Design the wheel that joins a motor's outer magnet ring to its central shaft. Heights run forward from the wheel's rear end.

- Rear bearing: 10 mm bore, 0.6 to 4.6.
- Encoder magnet: 6 mm across, from -0.5 to 2, replaceable.
- Shaft: 12 teeth, module 0.4, 20°, shift 0.6, tips cut to 5.42 mm; it fills 2 to 11 and has a 6 mm shoulder at 11.
- Steel ring: bore 84.8, outside 86.8, rear end at 9.5. In it stand 42 magnets, 5 mm wide, from 12 forward, evenly spaced.
- Fixed parts in front: a hub 45 mm across at 7.3, with an 11.8 mm turning bore to be nearly closed against grease; the winding at 10.4, between 67 and 79 mm across; the stator core from 12 forward, 81 mm across.
- Fixed leads behind: up to 4.3 high, bending forward round the rim on a 4.2 mm radius.

It carries 2.75 N m at peak, and turns at up to 2,560 rpm. -20 to 80 °C; 1,500 a year.

Mass at the rim slows the joint, so this is a spoked wheel in 6061-T6. Eight spokes, 4 mm wide and 1.8 thick, see at most 72 MPa if each takes its 0.34 N m in bending at the hub.

The spokes lie low at the middle, 0.5 mm behind the fixed hub, and rise outward by 2.7 mm. That makes way for the leads behind and still clears the winding.

The rim's spigot is 84.9 mm, a 0.1 mm press in the steel ring. That still grips in the cold, when aluminium shrinks more. On the rim 42 notches of 5.15 mm leave small fingers that space the magnets and key them.

The hub is 11.4 mm across, 0.2 mm a side from the bore in front: a gap that keeps grease in. It is broached to the shaft's own tooth form, slightly tight. Two notches beside the encoder magnet's seat let it be lifted out.

CAD program (FreeCAD, mm):

```python
"""Rotor plate: the wheel, about the Z axis. Heights count from the encoder sensor's board, 3 mm behind the wheel's rear end.
The sun is the toothed central shaft."""

from math import acos, atan, cos, degrees, pi, radians, sin, sqrt, tan
import FreeCAD as App
import Part
from FreeCAD import Vector

EDGE = 0.3  # edge break and lead-in
BEARING_GRIP = 0.01  # k5 journals and N7 seats
MODULE, PRESSURE_ANGLE = 0.4, 20
SUN_TEETH = 12
SUN_SHIFT = 0.6
BACKLASH = 0.01  # off each tooth of sun and planets
ROTOR_BEARING = (10, 15, 4)  # 6700
WAVE_ROOM = 0.5
STATOR_REAR = 15
POLES = 42
YOKE_D, YOKE_BORE, YOKE_REAR, YOKE_GRIP = 86.8, 84.8, 12.5, 0.1  # still tight at -20 C
FINGER_H, NOTCH_W = 1, 5.15  # fingers on the rim space the magnets and key them to the plate
SPOKES, SPOKE_W, SPOKE_REAR, SPOKE_T, SPOKE_R = 8, 4, 8, 1.8, 1.6
DISH_FROM_D, DISH_TO_D, RIM_BORE = 50, 78, 82.6  # the spokes rise to clear the leads
WINDOW_TO_D = 81
ROTOR_REAR = 3
ROTOR_HUB_D, ROTOR_HUB_FRONT = 11.4, 14
SPLINE_D, SPLINE_BORE, SPLINE_GRIP = 5.4, 4.6, 0.02  # the sun's teeth run on, shortened, as a spline that is pressed into the hub
PRY_D, PRY_AT = 2, 105  # two notches beside the encoder magnet, by which it is lifted out
ENCODER_D, ENCODER_T, ENCODER_SEAT_D = 6, 2.5, 6.1
ENCODER_REAR = 2.5  # over the board: 1.3 of air at a TSSOP sensor, 0.75 at an SOP-8
COVER_BOSS_REAR = 2.5
COVER_LIP = 0.6
SUN_REAR = ENCODER_REAR + ENCODER_T
WAVE_REAR = COVER_BOSS_REAR + COVER_LIP
ROTOR_BEARING_REAR = WAVE_REAR + WAVE_ROOM
ROTOR_SHOULDER = ROTOR_BEARING_REAR + ROTOR_BEARING[2]
ROTOR_SECTION = [
    (ENCODER_SEAT_D, ROTOR_REAR), (ROTOR_BEARING[0] + BEARING_GRIP, ROTOR_REAR, EDGE), (ROTOR_BEARING[0] + BEARING_GRIP, ROTOR_SHOULDER),
    (ROTOR_HUB_D, ROTOR_SHOULDER), (ROTOR_HUB_D, SPOKE_REAR), (DISH_FROM_D, SPOKE_REAR), (DISH_TO_D, YOKE_REAR - SPOKE_T),
    (YOKE_D, YOKE_REAR - SPOKE_T, 1), (YOKE_D, YOKE_REAR), (YOKE_BORE + YOKE_GRIP, YOKE_REAR),
    (YOKE_BORE + YOKE_GRIP, STATOR_REAR - EDGE), (YOKE_BORE - EDGE, STATOR_REAR + FINGER_H), (RIM_BORE, STATOR_REAR + FINGER_H),
    (RIM_BORE, YOKE_REAR), (DISH_TO_D, YOKE_REAR), (DISH_FROM_D, SPOKE_REAR + SPOKE_T), (ROTOR_HUB_D, SPOKE_REAR + SPOKE_T),
    (ROTOR_HUB_D, ROTOR_HUB_FRONT), (SPLINE_BORE, ROTOR_HUB_FRONT, EDGE), (SPLINE_BORE, SUN_REAR), (ENCODER_SEAT_D, SUN_REAR)]
ORIGIN, AXIS = Vector(0, 0, 0), Vector(0, 0, 1)


def polar(radius, angle):
    return Vector(radius * cos(radians(angle)), radius * sin(radians(angle)), 0)


def on_circle(diameter, count, start=0):
    return [polar(diameter / 2, start + k * 360 / count) for k in range(count)]


PRY_SPOTS = on_circle(ENCODER_D, 2, PRY_AT)


def chamfered(section):
    """The corners of a turned section in the XZ plane, with its chamfers cut."""
    corners, points = [Vector(row[0] / 2, 0, row[1]) for row in section], []
    for k, row in enumerate(section):
        neighbours = corners[k - 1], corners[(k + 1) % len(corners)]
        points += [corners[k] + (n - corners[k]).normalize() * row[2] for n in neighbours] if len(row) > 2 else [corners[k]]
    return points


def half_section(section):
    points = chamfered(section)
    return Part.Face(Part.makePolygon(points + points[:1]))


def gear_outline(teeth, shift, inner_d, outer_d, thinning, start=0):
    """Involute teeth between two diameters, the first at the angle start."""
    alpha, pitch_r = radians(PRESSURE_ANGLE), MODULE * teeth / 2
    base_r, inner, outer = pitch_r * cos(alpha), inner_d / 2, outer_d / 2
    at_base = (MODULE * (pi / 2 + 2 * shift * tan(alpha)) - thinning) / (2 * pitch_r) + tan(alpha) - alpha
    first, last = (tan(acos(min(base_r / r, 0.999))) for r in (inner, outer))
    rolls = [first + (last - first) * k / 4 for k in range(5)]
    flank = [(base_r * sqrt(1 + t * t), degrees(at_base - t + atan(t))) for t in rolls]
    foot = flank[0][1]
    edges = []
    for k in range(teeth):
        middle = start + k * 360 / teeth
        for side in (-1, 1):
            curve = Part.BSplineCurve()
            curve.interpolate([polar(r, middle + side * a) for r, a in flank])
            edges.append(curve.toShape())
            if inner < base_r:
                edges.append(Part.makeLine(polar(inner, middle + side * foot), polar(flank[0][0], middle + side * foot)))
        edges.append(Part.Arc(*(polar(outer, middle + side * flank[-1][1]) for side in (-1, 0, 1))).toShape())
        edges.append(Part.Arc(*(polar(inner, middle + a) for a in (foot, 180 / teeth, 360 / teeth - foot))).toShape())
    return Part.Face(Part.Wire(Part.sortEdges(edges)[0]))


def spline_room():
    """What the broach takes out of the rotor's hub: the sun's section, a little thinner."""
    return gear_outline(SUN_TEETH, SUN_SHIFT, SPLINE_BORE - 0.06, SPLINE_D, BACKLASH + SPLINE_GRIP / 2)


def rotor_window():
    """The window between the spoke on +x and the next, as a prism up to the stator's rear."""
    half = 180 / SPOKES
    apex = polar(SPOKE_W / 2 / sin(radians(half)), half)
    outline = Part.makePolygon([apex, apex + polar(YOKE_D, 0), apex + polar(YOKE_D, 2 * half), apex])
    prism = Part.Face(outline).extrude(Vector(0, 0, STATOR_REAR))
    prism = prism.common(Part.makeCylinder(WINDOW_TO_D / 2, STATOR_REAR))
    return prism.makeFillet(SPOKE_R, [e for e in prism.Edges if e.BoundBox.ZLength > STATOR_REAR / 2])


window = rotor_window()
part = half_section(ROTOR_SECTION).revolve(ORIGIN, AXIS, 360)
part = part.cut([window.rotated(ORIGIN, AXIS, PRY_AT + k * 360 / SPOKES) for k in range(SPOKES)])

notch = Part.makeBox(NOTCH_W, NOTCH_W, FINGER_H, Vector(RIM_BORE / 2 - NOTCH_W / 2, -NOTCH_W / 2, STATOR_REAR))
part = part.cut([notch.rotated(ORIGIN, AXIS, k * 360 / POLES) for k in range(POLES)])

part = part.cut([Part.makeCylinder(PRY_D / 2, SUN_REAR, spot) for spot in PRY_SPOTS])
part = part.cut(spline_room().extrude(Vector(0, 0, ROTOR_HUB_FRONT)))

result = part.removeSplitter()
Part.show(result)
```
